Art supplies in a classroom bin need a dust cover that stays on while a child carries the bin. It need not seal.

Datum: top of the bin's rim, at its centre; x across, y along.
- Rim: 308 x 420 mm outside, 38 mm corners; its skirt ends 15 mm below the datum.
- Opening: 279 x 391 mm, walls tapering 3°, with a recess 116 mm wide and 10 mm deep in each end.
- In the middle of each end the rim rises to a lip 8 mm high, 94 mm wide on top, with 60° flanks.
- The bin slides in channels that cover the outer 9 mm of each long side and leave 6 mm above the rim.
- Free space: 28 mm above the rim, 8 mm beyond the rear end.
- It is opened by hand, without tools.
- 12,000 a year.

PP bends often without cracking, so the catches can be part of the lid: one injection moulding, 1.5 mm thick except above the barbs. A tab hangs 20 mm down at each end. Its barb, 24 mm wide, snaps 1 mm under the rim's skirt. For a tab bending over about 15 mm the strain is 1.5 x 1.5 x 1/15² = 1%, easy for PP.

The border lies on the rim, 4 mm in from its edge, and rises 5 mm, so it passes through the channels with 1 mm to spare. At the ends it rises into hoods that clear the lips by 0.3 mm. The middle drops 5 mm into the opening, also with 0.3 mm of play, and this locates the lid. A panel sunk another 2.5 mm stiffens the flat area.

The barbs would be undercuts. A window through each hood lets a blade of the mould reach down and form the top of the barb, so no slides are needed. The blade also takes 0.5 mm off the inside of the tab, which leaves a strip 25 mm wide and 1 mm thick above the barb. Thinner plastic strains less at the same bend, so the 1% still covers it. The windows let in a little dust, which the job allows.

CAD program (FreeCAD, mm):

```python
"""Lid."""

from math import radians, sin, tan

import FreeCAD as App
import Part
from FreeCAD import Vector

BIN_WIDTH = 308
BIN_R = 38
BIN_LENGTH, BIN_WALL = 420, 2.5
BIN_DRAFT = 3
DRAFT = 0.6
RIM_WIDTH, RIM_HEIGHT, RIM_R = 12, 15, 3
RECESS_WIDTH, RECESS_DEPTH, RECESS_R = 116, 10, 16
LIP_WIDTH, LIP_HEIGHT, LIP_SLOPE, LIP_R = 94, 8, 60, 4
LID_INSET, LID_RISE, LID_SINK, PANEL_INSET, PANEL_STEP = 4, 5, 5, 34, 2.5
LID_WALL, LID_PLAY = 1.5, 0.3
CLIP_TIP, CLIP_DROP = 76, 20
BARB_WIDTH = 24
BARB_CATCH = 1
BARB_PLAY = 0.4
HOOD_TOP, HOOD_WIDTH = LIP_HEIGHT + LID_PLAY + LID_WALL, LIP_WIDTH + 6


def slope(degrees):
    return tan(radians(degrees))


def rounded(corners):
    """A closed wire around corners, each given as a point and its fillet radius."""
    stops, curves = [], []
    for i, (point, radius) in enumerate(corners):
        back = (corners[i - 1][0] - point).normalize()
        ahead = (corners[(i + 1) % len(corners)][0] - point).normalize()
        half = back.getAngle(ahead) / 2
        trim = radius / tan(half)
        stops += [point + back * trim, point + ahead * trim]
        if i:
            curves.append(Part.LineSegment(stops[-3], stops[-2]))
        if radius:
            middle = point + (back + ahead).normalize() * (radius / sin(half) - radius)
            curves.append(Part.Arc(stops[-2], middle, stops[-1]))
    curves.append(Part.LineSegment(stops[-1], stops[0]))
    return Part.Wire([curve.toShape() for curve in curves])


def extrude_both(wire, reach):
    """The prism of a wire that extends by the vector reach to each side of it."""
    return Part.Face(wire.translated(reach * -1)).extrude(reach * 2)


def fillet_level(solid, z, radius):
    """Fillet all edges that lie at height z."""
    edges = [edge for edge in solid.Edges if abs(edge.CenterOfMass.z - z) < 1e-4]
    return solid.makeFillet(radius, edges)


def block(width, length, radius, bottom, top, taper):
    """A drafted block with round corners, which narrows from bottom to top, either way up."""
    draft = abs(top - bottom) * slope(taper)
    sections = []
    for z, inset in ((bottom, 0), (top, draft)):
        x, y = width / 2 - inset, length / 2 - inset
        sections.append(rounded([
            (Vector(px, py, z), radius - inset)
            for px, py in ((x, y), (-x, y), (-x, -y), (x, -y))
        ]))
    return Part.makeLoft(sections, True, True)


def outline(grow, z):
    """The plan of a bin's body at z = 0, with a finger recess in each end, grown on all sides
    and placed at height z."""
    x, y = BIN_WIDTH / 2 - RIM_WIDTH + grow, BIN_LENGTH / 2 - RIM_WIDTH + grow
    mouth = RECESS_WIDTH / 2 - grow * slope(45 / 2)
    floor = mouth - RECESS_DEPTH
    corner_r, mouth_r, floor_r = BIN_R - RIM_WIDTH + grow, RECESS_R + grow, RECESS_R / 2 - grow
    end = [
        (x, y, corner_r),
        (mouth, y, mouth_r),
        (floor, y - RECESS_DEPTH, floor_r),
        (-floor, y - RECESS_DEPTH, floor_r),
        (-mouth, y, mouth_r),
        (-x, y, corner_r),
    ]
    plan = end + [(-px, -py, r) for px, py, r in end]
    return rounded([(Vector(px, py, z), r) for px, py, r in plan])


def tub(inset, bottom, radius):
    """The tapered body of a bin, with a finger recess in each end, inset from its outer face."""
    top = HOOD_TOP + 1
    sections = [outline(z * slope(BIN_DRAFT) - inset, z) for z in (bottom, top)]
    return fillet_level(Part.makeLoft(sections, True, True), bottom, radius)


def border(inset):
    """The solid outline of the lid's border, with a hood over each lip of the bin."""
    edge, top, reach = LID_INSET + inset, HOOD_TOP - inset, LID_PLAY + LID_WALL - inset
    x = (HOOD_WIDTH - inset) / 2
    foot = x + top / slope(LIP_SLOPE)
    front_r = LIP_R + LID_WALL - inset
    front = rounded([
        (Vector(-foot, 0, 0), 0),
        (Vector(foot, 0, 0), 0),
        (Vector(x, 0, top), front_r),
        (Vector(-x, 0, top), front_r),
    ])
    foot = BIN_LENGTH / 2 + reach
    y = foot - top * slope(DRAFT)
    side_r = RIM_R + 1 - inset
    side = rounded([
        (Vector(0, -foot, 0), 0),
        (Vector(0, foot, 0), 0),
        (Vector(0, y, top), side_r),
        (Vector(0, -y, top), side_r),
    ])
    hood = extrude_both(front, Vector(0, BIN_LENGTH, 0)).common(
        extrude_both(side, Vector(BIN_WIDTH, 0, 0))
    )
    rise = LID_RISE - inset
    base = block(BIN_WIDTH - 2 * edge, BIN_LENGTH - 2 * edge, BIN_R - edge, 0, rise, 2)
    return fillet_level(base, rise, LID_WALL + 0.7 - inset).fuse(hood)


def barb_windows():  # room for the steel that forms the top of each barb
    width, length = BARB_WIDTH + 1, 3.8
    depth = HOOD_TOP + 1 + RIM_HEIGHT + BARB_PLAY
    draft = depth * slope(DRAFT)
    middle = BIN_LENGTH / 2 - 1
    sections = []
    for z, inset in ((HOOD_TOP + 1, 0), (HOOD_TOP + 1 - depth, draft)):
        x, y = width / 2 - inset, length / 2 - inset
        sections.append(Part.makePolygon([
            Vector(-x, middle - y, z),
            Vector(x, middle - y, z),
            Vector(x, middle + y, z),
            Vector(-x, middle + y, z),
            Vector(-x, middle - y, z),
        ]))
    window = Part.makeLoft(sections, True, True)
    return [window, window.mirror(Vector(0, 0, 0), Vector(0, 1, 0))]


def clip():  # moulded in one with the lid
    """The tab that hangs from a hood; its barb snaps under the bin's skirt."""
    inner, barb_z = BIN_LENGTH / 2 + LID_PLAY, -RIM_HEIGHT - BARB_PLAY
    lean = CLIP_DROP * slope(DRAFT)
    root = HOOD_WIDTH / 2 + HOOD_TOP / slope(LIP_SLOPE)
    view = rounded([
        (Vector(-root, 0, 0), 0),
        (Vector(-CLIP_TIP / 2, 0, -CLIP_DROP), 2 * LIP_R),
        (Vector(CLIP_TIP / 2, 0, -CLIP_DROP), 2 * LIP_R),
        (Vector(root, 0, 0), 0),
    ])
    barb = Part.makePolygon([
        Vector(0, BIN_LENGTH / 2 - BARB_CATCH, barb_z),
        Vector(0, inner + lean, -CLIP_DROP),
        Vector(0, inner + LID_WALL / 2, barb_z),
        Vector(0, BIN_LENGTH / 2 - BARB_CATCH, barb_z),
    ])
    profile = Part.makePolygon([
        Vector(0, inner, 0),
        Vector(0, inner + lean, -CLIP_DROP),
        Vector(0, inner + LID_WALL - lean, -CLIP_DROP),
        Vector(0, inner + LID_WALL, 0),
        Vector(0, inner, 0),
    ])
    return (
        extrude_both(profile, Vector(HOOD_WIDTH, 0, 0))
        .common(extrude_both(view, Vector(0, BIN_LENGTH, 0)))
        .fuse(extrude_both(barb, Vector(BARB_WIDTH / 2, 0, 0)))
    )


# the plug ends halfway through the wall of the border
plug = tub(BIN_WALL + LID_PLAY, -LID_SINK, LID_WALL + 1)
above = Part.makeBox(
    BIN_WIDTH, BIN_LENGTH, 2 * HOOD_TOP, Vector(-BIN_WIDTH / 2, -BIN_LENGTH / 2, 0)
).cut(border(LID_WALL / 2))
lid = (
    border(0)
    .cut(border(LID_WALL))
    .fuse(plug.cut(above))
    .cut(tub(BIN_WALL + LID_PLAY + LID_WALL, LID_WALL - LID_SINK, 1))
)

# sunk panel
panel, hollow = (
    block(
        BIN_WIDTH - 2 * (PANEL_INSET + wall / 2),
        BIN_LENGTH - 2 * (PANEL_INSET + wall / 2),
        BIN_R / 2 - wall / 2,
        wall - LID_SINK,
        wall - LID_SINK - PANEL_STEP,
        45,
    )
    for wall in (0, LID_WALL)
)
lid = lid.fuse(panel).cut(hollow)

tab = clip()
lid = lid.fuse(tab).fuse(tab.rotated(Vector(0, 0, 0), Vector(0, 0, 1), 180))
for window in barb_windows():
    lid = lid.cut(window)

result = lid.removeSplitter()
Part.show(result)
```
